The rider of a slow indoor vehicle holds two upright grips and works a control on top of each with the thumb. One design must serve both hands.

Take the axis of the horizontal support bar as height zero. The bar is 21.97 mm in diameter and enters from one side, ending 10 mm beyond the grip's vertical axis. A vertical M6 thread runs right through the bar on the grip's axis, and there is free access from below.

Each control has an M30 × 1.5 male thread, 10 mm long, and a 24 mm body that reaches 20 mm down in all. Its rim is 34 mm across. Its lead leaves above the grip.

A rider may pull or push with 250 N in any direction. The hand should close round it comfortably, with bare skin. Volume: four a year.

A 38 mm cylinder, 112 mm long, fills the hand and leaves 2 mm round the control's 34 mm rim. It is turned from 6061-T6 bar and painted, which suits bare hands.

The top is bored 28.5 mm wide and 60 mm deep, with an M30 × 1.5 thread 16 mm long. That takes either control, so both hands use the same part.

A 22 mm socket is milled in from the side, 29 mm above the bottom. It goes 11 mm past the axis, 1 mm more than the bar. About 12 mm of solid metal remains between the socket and the bore above.

An M6 screw from below pulls the bar down into the socket; its head sits in an 11 mm recess, 7 mm deep. With 250 N at mid-grip the twist about the bar is 250 × 27 = 6.8 N m. If friction slips, the screw holds it with about 610 N at the bar's surface.

The model, in build123d:

```python
"""Grip. Its bottom is at z = 0; the bar's axis, height zero in the brief, lies at z = 29, and the bar enters from +x."""

from typing import NamedTuple
from build123d import *

PITCH = {3: 0.5, 4: 0.7, 5: 0.8, 6: 1, 8: 1.25, 10: 1.5, 30: 1.5}
CLEARANCE = {3: 3.4, 4: 4.5, 5: 5.5, 6: 6.6, 8: 9}
STUB_D = 22
STUB_IN = 10
GRIP_D = 38
GRIP_H = 112
GRIP_LOW = 29
GRIP_DEPTH = 60
GRIP_SINK = 7
GRIP_THREAD = 30
GRIP_TAP = 16
X = Vector(1, 0, 0)
Z = Vector(0, 0, 1)
ON_BASE = (Align.CENTER, Align.CENTER, Align.MIN)
HANGING = (Align.CENTER, Align.CENTER, Align.MAX)


class Bore(NamedTuple):
    """A hole from a face: d to depth, with a thread of size tap to tap_depth, or a countersink."""
    at: tuple
    along: Vector
    d: float
    depth: float
    tap: float = 0
    tap_depth: float = 0
    sink: float = 0
    ream: bool = False


def clear(at, along, m, depth):
    return Bore(at, along, CLEARANCE[m], depth)


def drill(bores):
    """Takes the holes out of the part that is being built."""
    for bore in bores:
        with Locations(Plane(bore.at, z_dir=-bore.along)):
            Cylinder(bore.d / 2, bore.depth, align=HANGING, mode=Mode.SUBTRACT)
            if bore.tap:
                Cylinder(bore.tap / 2, bore.tap_depth, align=HANGING, mode=Mode.SUBTRACT)
            if bore.sink:
                Cone(bore.d / 2, bore.sink / 2, (bore.sink - bore.d) / 2, align=HANGING, mode=Mode.SUBTRACT)


GRIP_BORE = Bore((0, 0, GRIP_H), -Z, GRIP_THREAD - PITCH[GRIP_THREAD], GRIP_DEPTH, GRIP_THREAD, GRIP_TAP)

with BuildPart() as grip:
    Cylinder(GRIP_D / 2, GRIP_H, align=ON_BASE)
    chamfer(grip.edges().filter_by(GeomType.CIRCLE), 1)
    drill([GRIP_BORE, Bore((0, 0, 0), Z, 11, GRIP_SINK), clear((0, 0, 0), Z, 6, GRIP_LOW),
           Bore((GRIP_D / 2, 0, GRIP_LOW), -X, STUB_D, GRIP_D / 2 + STUB_IN + 1)])

result = grip.part
```
